A submerged pump draws water-based cleaner through a foam pad, 91 mm square and 8 mm thick, and we need the part that holds the pad and keeps chips off it. It slides down by hand, without tools, onto a vertical plate with 36 holes of 11 mm, six by six at 13 mm pitch. Two rails on the plate are 102.4 mm apart inside; their lips leave a 2.2 mm slot over the plate and stand 96.4 mm apart. A stop carries the lower edge, and a 0.8 mm high detent begins 94.2 mm above it. The pattern of holes is centred midway between the rails, 47 mm above the stop. The pump moves up to 19 L/min. Users pull the part out often to rinse it. Make 4,000 a year.

A shallow moulded box does this in one piece. PP stands the cleaner and bends enough to pass the detent; it also floats, which is why the detent matters. The box is 94 mm square and 13 mm deep, with 2 mm walls and 1° of draft, and comes out of a plain two-plate mould.

Ears along two sides make it 102 mm wide and run in the rails' slots with 0.2 mm to spare in thickness. Both ends of each ear are ramped, so they find the slot by feel.

The pad is 1 mm larger than the 90 mm opening and stays in by its own spring. Five ribs hold it 3 mm off the front wall. Without that gap, only the foam right behind the holes would take dirt.

The 36 holes of 6 mm line up with the plate's. They give 1,018 mm², so even 19 L/min enters at only 0.3 m/s.

CAD program (FreeCAD, mm):

```python
"""Filter cover. Origin: the middle of the open side, which lies on the plate, 47 mm above the stop; y points up, z away from the plate."""

import math

import FreeCAD as App
import Part
from FreeCAD import Vector

WALL = 2
DRAFT = 1
FENCE_T = 1.4
FILTER_W = 94
FILTER_D = 13
FILTER_R = 6
FILTER_EAR = 4
RAIL_LEAD = (1.2, 7)  # rise and run of the ramps on the ears
FILTER_HOLE = 6
FILTER_PITCH = 13
FILTER_ROWS = 6
PAD_T = 8


def rounded(width, height, radius, z):
    """A rectangular wire with round corners, centred on the z axis."""
    x, y = width / 2 - radius, height / 2 - radius
    centres = [(x, y), (-x, y), (-x, -y), (x, -y)]
    arcs = [
        Part.makeCircle(radius, Vector(cx, cy, z), Vector(0, 0, 1), 90 * i, 90 * (i + 1))
        for i, (cx, cy) in enumerate(centres)
    ]
    edges = []
    for arc, following in zip(arcs, arcs[1:] + arcs[:1]):
        start, end = arc.Vertexes[-1].Point, following.Vertexes[0].Point
        edges += [arc, Part.LineSegment(start, end).toShape()]
    return Part.Wire(edges)


def drafted(width, height, radius, depth, draft=DRAFT):
    """A rounded block that narrows along +z."""
    inset = depth * math.tan(math.radians(draft))
    bottom = rounded(width, height, radius, 0)
    top = rounded(width - 2 * inset, height - 2 * inset, radius - inset, depth)
    return Part.makeLoft([bottom, top], True, True)


def spread(pitch, count):
    """Positions in a row, centred on 0."""
    return [(i - (count - 1) / 2) * pitch for i in range(count)]


def filter_room():
    """Ribs hold the pad off the holes, so that its whole face takes dirt."""
    ribs = [
        Part.makeBox(FENCE_T, FILTER_W, FILTER_D, Vector(x - FENCE_T / 2, -FILTER_W / 2, PAD_T))
        for x in spread(FILTER_PITCH, FILTER_ROWS - 1)
    ]
    room = drafted(FILTER_W - 2 * WALL, FILTER_W - 2 * WALL, FILTER_R - WALL, FILTER_D - WALL)
    return room.cut(ribs)


# ears, with a ramp at each end
y, (rise, run) = FILTER_W / 2 - FILTER_R, RAIL_LEAD
ear_x = FILTER_W / 2 + FILTER_EAR
outline = [(-y, 0), (y, 0), (y, WALL - rise), (y - run, WALL), (run - y, WALL), (-y, WALL - rise), (-y, 0)]
ears = Part.Face(Part.makePolygon([Vector(-ear_x, py, pz) for py, pz in outline])).extrude(Vector(2 * ear_x, 0, 0))

cover = drafted(FILTER_W, FILTER_W, FILTER_R, FILTER_D)
cover = cover.makeFillet(WALL, [e for e in cover.Edges if e.BoundBox.ZMin > FILTER_D - 0.1])
cover = cover.fuse(ears).removeSplitter()
cover = cover.cut(filter_room())

holes = [
    Part.makeCylinder(FILTER_HOLE / 2, WALL, Vector(hx, hy, FILTER_D - WALL))
    for hx in spread(FILTER_PITCH, FILTER_ROWS)
    for hy in spread(FILTER_PITCH, FILTER_ROWS)
]
cover = cover.cut(holes).removeSplitter()

result = cover
Part.show(result)
```
